- Inboard half of a split rim that clamps a solid tyre on a tow tractor's driven wheel.
- Datum: wheel axis and the tyre's middle plane, where this half meets the outboard half back to back.
- Tyre: 340 × 100 mm, for an 8 inch split rim; seat 202.4 mm in diameter at the edge, tapering by 5°.
- Hub: 62 mm pilot, 128 mm flange, five M12 bolts on a 100 mm circle.
- Outboard half: five M8 studs on a 156 mm circle, midway between the bolts, each with a 9 mm weld collar. Their nuts, 13 mm across flats, sit on this half.
- Wheel load 2,000 N; driving torque 200 N m.
- Wet concrete, no springs.
- 120 a year.

A round dish at 120 a year suits spinning: one turned former is cheap, while a press tool would not pay back. DC01 sheet, 3 mm thick, flows easily over it.

The flat disc has a 62.4 mm bore for the hub's pilot. Its wall rises at 5° to form the tyre's seat and ends in a lip 225 mm across, which holds the tyre sideways. The corner inside the dish has a 6 mm radius. That keeps the flat wide enough for the stud nuts, which also clear the hub's flange.

Five 13.5 mm holes take the wheel bolts and five 10 mm holes pass over the studs' collars, so the two discs close fully. At the bolt circle, 200 N m is 4,000 N, or 800 N a bolt, carried by friction between the clamped faces. The half is drilled after spinning and then coated.

CAD program (CadQuery, mm):

```python
"""Inner rim half."""

import cadquery as cq

CLEAR = {3: 3.4, 4: 4.5, 5: 5.5, 6: 6.6, 8: 9, 10: 11, 12: 13.5}  # clearance holes, ISO 273
light_t = 3
rim_line = [(31.2, 3), (94.6, 3), (98.2, 45), (112, 47)]  # the dished face: radius, depth from the wheel's middle; its back is the 5 degree seat of an 8 inch rim, 202.4
rim_bolts = 5
rim_bolt_circle = 100
rim_stud_circle = 156
rim_stud_hole = 10


def inset(line, gap):
    """The line moved by gap to its right-hand side."""
    ways = [(cq.Vector(*b) - cq.Vector(*a)).normalized().cross(cq.Vector(0, 0, 1)) for a, b in zip(line, line[1:])]
    return [(cq.Vector(*p) + (a + b) * (gap / (1 + a.dot(b)))).toTuple()[:2] for p, a, b in zip(line, ways[:1] + ways, ways + ways[-1:])]


def holes(count, circle_d, d, start=0):
    return cq.Workplane("XY").polarArray(circle_d / 2, start, 360, count).circle(d / 2).extrude(light_t)


def make_outer_rim_half():
    front, back = rim_line, inset(rim_line, light_t)
    section = cq.Sketch().polygon([*back, *reversed(front), back[0]])
    bends = [(front[1], 6), (front[2], 9), (back[1], 6 + light_t), (back[2], 9 - light_t)]
    for (x, z), radius in bends:
        section = section.reset().vertices(cq.selectors.NearestToPointSelector((x, z, 0))).fillet(radius)
    return (
        cq.Workplane("XZ")
        .placeSketch(section.reset())
        .revolve(360, (0, 0, 0), (0, 1, 0))
        .cut(holes(rim_bolts, rim_bolt_circle, CLEAR[12]))
    )


result = make_outer_rim_half().cut(holes(rim_bolts, rim_stud_circle, rim_stud_hole, 180 / rim_bolts))
```
